One wall of a wax oven has to be lagged on its inside, 200 a year. The sheet wall is 273 mm long between the end walls, which already carry lagging 8 thick; the clear height from the floor's lagging to the deck is 306. The nearest hot tank stands 12.5 from the wall and must not touch the lagging when it is lifted out. A heater's cable passes through the middle of the wall's length, 22.5 above the floor lagging, in a grommet whose inner rim is 22.4 in diameter. The oven runs at about 65 °C in a room at 25, with paraffin vapour inside.

There are 12.5 mm between wall and tank, and the tank has to slide past. I use 8 mm of self-adhesive melamine foam, which leaves 4.5. At about 0.035 W/mK the wall then loses 0.035 × 0.079 × 40 / 0.008, some 14 W; foam that filled the gap would save a few watts but rub off on the tank. The slab is 257 x 306, just the space between the end walls' lagging, so the soft edges close up without a strip of bare metal. One 24 mm hole clears the grommet's rim. The shape is a plain outline with one hole, so a steel-rule die cuts it in a single stroke.

CAD program (OpenSCAD, mm):

```openscad
// Right insulation.

$fn = 96;

DECK_Z = 1035;
SHEET = 1.5;
LINER_L = 276;
LINER_Z = 718;
WOOL = 8;
LINER_H = DECK_Z - SHEET - LINER_Z;
LEAD_HOLE = 20;
OVEN_LEAD_Z = 750;

WOOL_H = LINER_H - SHEET - WOOL;
width = LINER_L - 2 * (SHEET + WOOL);

rotate([90, 0, 0])
    linear_extrude(WOOL)
        difference() {
            translate([-width / 2, 0])
                square([width, WOOL_H]);
            translate([0, OVEN_LEAD_Z - LINER_Z - SHEET - WOOL])
                circle(d = LEAD_HOLE + 4);
        }
```
